This member joins a robot's body to one corner of its frame. The rope on which the robot hangs runs along its axis.

- Both ends sit in nylon sockets, 20.3 mm in bore and 28 mm deep. The socket floors are 424 mm apart.
- An M4 bolt crosses each socket horizontally, 15 mm from the floor and 5 mm above the axis.
- The 3 mm rope is taut and moving; nothing may touch it, and leaves and shoots must be kept off it.
- Load: up to 0.6 kN of pull along the axis.
- Rain and sun all season.
- It should be replaceable at the grower's, without special parts.
- Forty a year.

Since the rope needs cover and the load runs along the axis, a plain tube does both jobs. I take stock 6063 tube of 20 mm with a 1.5 mm wall, saw it to 424 mm so that it fills the distance between the floors, and drill it in a jig. Bare 6063 stands rain and sun.

- The 17 mm bore leaves 7 mm all round the rope.
- Each end has one 4.2 mm cross hole, 15 mm in and 5 mm above the axis. A 4 mm bolt there clears the rope by 5 − 2 − 1.5 = 1.5 mm; a bolt through the middle would cut the rope's path.
- At 0.6 kN each bolt presses on two walls: 600 / (2 × 1.5 × 4) = 50 MPa, well below the alloy's yield.
- Both ends are alike, so it can't be fitted the wrong way round, only upside down, which the sockets' holes show at once.

The model, in FreeCAD:

```python
"""Spoke."""

import FreeCAD as App
import Part
from FreeCAD import Vector

X = Vector(1, 0, 0)
Y = Vector(0, 1, 0)
SPOKE_D = 20
SPOKE_WALL = 1.5
SPOKE_LENGTH = 424
SPOKE_BOLT, SPOKE_BOLT_W = 15, 5  # from each end, and above the rope


def make_spoke():
    tube = Part.makeCylinder(SPOKE_D / 2, SPOKE_LENGTH, Vector(0, 0, 0), X)
    bore = Part.makeCylinder(SPOKE_D / 2 - SPOKE_WALL, SPOKE_LENGTH, Vector(0, 0, 0), X)
    holes = [
        Part.makeCylinder(4.2 / 2, SPOKE_D, Vector(x, SPOKE_D / 2, SPOKE_BOLT_W), -Y)
        for x in (SPOKE_BOLT, SPOKE_LENGTH - SPOKE_BOLT)
    ]
    return tube.cut(bore).cut(holes)


result = make_spoke()
Part.show(result)
```
